While a bus plug is switched on, a catch under its cover keeps the cover shut. An electrician must be able to override that from outside, but only with a screwdriver. This part passes through the cover and turns the catch.

From the cover's outer face down: the cover is 1.5 mm thick with an 8.3 mm hole. The catch under it is 3 mm thick and needs a running gap of 0.25 mm to the cover. Its hole is 8.2 mm across, with two flats 6.7 mm apart, and the part must carry the catch's weight as well as turn it.

The turn is 20°, and a light spring on the catch brings it back; stops on the catch limit it. So the only other loads are the hand's, on the screwdriver or on the locked cover, and that spring's. The box is for indoor use, and the hole must stay covered. Plan for 3,000 a year.

A screwdriver slot, 1.5 mm wide and 1.5 mm deep, takes the tool. The head is 11 mm across and 2.5 mm high, so it covers the 8.3 mm hole by more than 1 mm all round. It is low and has a 2 mm chamfer to keep bare hands out. A head 3.5 mm high with a 1 mm chamfer would have 2.5 mm of upright rim, and against a light spring a thumb and finger could turn it. This one has 0.5 mm of upright rim, too little to grip, and 1 mm of metal under the slot.

Below it the shank is round, 8 mm, for 1.75 mm. That is the cover's 1.5 mm and the 0.25 mm gap. There two flats begin, 6.5 mm apart, and the step that they leave stops the catch from being drawn up against the cover. The flats also turn the catch, with 0.1 mm of play a side.

An E-clip holds the catch from below. Its groove is 6 mm in diameter, less than the width across the flats, so it is cut all the way round. It starts 0.05 mm below the catch.

The part is turned from 12 mm free-cutting bar, which suits a small piece with a groove. Flats and slot are milled parallel to each other, and the screw is blackened.

The part in build123d (millimetres):

```python
"""Defeat screw."""

from build123d import *

SHEET = 1.5
LEVER = 3
PLAY = 0.25  # running room beside a lever
PIVOT_D = 8
DEFEAT_SLOT = 1.5
DEFEAT_FLATS = 6.5
UP = (Align.CENTER, Align.CENTER, Align.MIN)
DOWN = (Align.CENTER, Align.CENTER, Align.MAX)


def defeat_section(play=0):
    with BuildSketch() as section:
        Circle(PIVOT_D / 2 + play)
        Rectangle(2 * PIVOT_D, DEFEAT_FLATS + 2 * play, mode=Mode.INTERSECT)
    return section.sketch


def make_ring(bore, outside, length):
    with BuildPart() as ring:
        Cylinder(outside / 2, length, align=UP)
        Hole(bore / 2)
    return ring.part


journal = SHEET + PLAY
with BuildPart() as screw:
    Cylinder(5.5, 2.5, align=UP)
    chamfer(screw.edges().sort_by(Axis.Z)[-1], 2)  # leaves too little upright rim for fingers to turn
    with Locations((0, 0, 2.5)):
        Box(12, DEFEAT_SLOT, DEFEAT_SLOT, align=DOWN, mode=Mode.SUBTRACT)
    Cylinder(PIVOT_D / 2, journal, align=DOWN)
    extrude(defeat_section(), -journal - LEVER - 2.5)
    with Locations((0, 0, -journal - LEVER - 0.8)):
        add(make_ring(6, PIVOT_D, 0.75), mode=Mode.SUBTRACT)  # DIN 6799 6

result = screw.part
```
